The side walls of a sweeper's roller tunnel end above the road. This part closes the gap below one wall, so that the fan's draught enters at the front and grit stays in.

From the middle of the screw row, which is 57 mm above the road:
- M5 threads in the wall at ±70 and ±130 mm
- the wall is 342 mm long and ends 12 mm below the row
- a steel strip clamps the part along the row
- the fully lowered roller brings a round bearing housing, 29 mm in radius, to within 3 mm of the wall; its centre is then 33 mm above the row and 7 mm from the middle

The machine drives over bumps and stones in all weathers. The part wears out and is changed with hand tools. Quantity: 400 a year, one shape for both sides.

The seal is a strip of 4 mm EPDM, which folds over a stone, springs back and stands weather and ozone. It is 336 mm long, 3 mm short of the wall at each end. It hangs 53 mm below the screws, so its edge runs 4 mm off the road: close enough to choke the draught, yet clear of level paving.

Above the screws 10 mm of rubber is left for the clamp to hold. In the middle that would be in the way: the lowered housing comes 3 mm from the wall, less than the rubber's thickness, and to 4 mm above the row. A notch down to the row, 80 mm wide at the top and 44 mm at its floor, makes room.

Notch and holes are symmetrical, so one shape fits both walls. A steel-rule die cuts the outline and the four 5.5 mm holes together, which keeps a wear part quick to make.

The model, in build123d:

```python
"""Side seal."""

import math
from build123d import *

SIDE_SEAL_Z = 57
SIDE_SEAL_L = 336
SIDE_SEAL_HOLES = (-130, -70, 70, 130)
STRIP_HOLES = (-180, -60, 60, 180)
RUBBER_T = 4
CUT = Mode.SUBTRACT


def rect(u0, u1, v0, v1, r=0):
    return [(u0, v0, r), (u1, v0, r), (u1, v1, r), (u0, v1, r)]


def outline(corners):
    """The face inside a polygon whose corners are rounded."""
    points, marks, edges = [Vector(*c[:2]) for c in corners], [], []
    for k, (p, corner) in enumerate(zip(points, corners)):
        r = corner[2] if len(corner) > 2 else 0
        a, b = (points[k - 1] - p).normalized(), (points[(k + 1) % len(points)] - p).normalized()
        half = math.radians(a.get_angle(b)) / 2
        marks.append([p + a * r / math.tan(half), p + (a + b).normalized() * (r / math.sin(half) - r), p + b * r / math.tan(half)] if r else [p])
    for mark, following in zip(marks, marks[1:] + marks[:1]):
        if len(mark) == 3:
            edges.append(Edge.make_three_point_arc(*mark))
        if (following[0] - mark[-1]).length > 1e-6:
            edges.append(Edge.make_line(mark[-1], following[0]))
    return Face(Wire(edges))


def disc(d, at=(0, 0)):
    return Face(Wire.make_circle(d / 2, Plane((*at, 0))))


def pad(plane, sketch, amount, mode=Mode.ADD):
    """Extrudes an outline or a face from a plane."""
    extrude(plane * (outline(sketch) if isinstance(sketch, list) else sketch), amount, dir=plane.z_dir, mode=mode)


def bosses(plane, points, d, amount, mode=Mode.ADD):
    extrude([plane * disc(d, p) for p in points], amount, dir=plane.z_dir, mode=mode)


def holes(plane, points, d, depth):
    bosses(plane, points, d, depth, CUT)


STRIP_DRILLING, SIDE_SEAL_DRILLING = ([(5.5, [(x, 0) for x in row])] for row in (STRIP_HOLES, SIDE_SEAL_HOLES))
BEARING_NOTCH = [(40, 10, 3), (22, 0, 10), (-22, 0, 10), (-40, 10, 3)]  # the lowered roller's bearing housing dips in here
SIDE_SEAL, SEAL_STRIP = ([*edge[:3], *BEARING_NOTCH, edge[3]] for edge in (rect(-SIDE_SEAL_L / 2, SIDE_SEAL_L / 2, low, 10, 4) for low in (4 - SIDE_SEAL_Z, -10)))
plane = Plane.XY
corners = SIDE_SEAL
t = RUBBER_T
drilled = SIDE_SEAL_DRILLING
windows = ()

with BuildPart() as plate:
    pad(plane, corners, t)
    for window in windows:
        pad(plane, window, t, CUT)
    for d, points in drilled:
        holes(plane, points, d, t)

result = plate.part
```
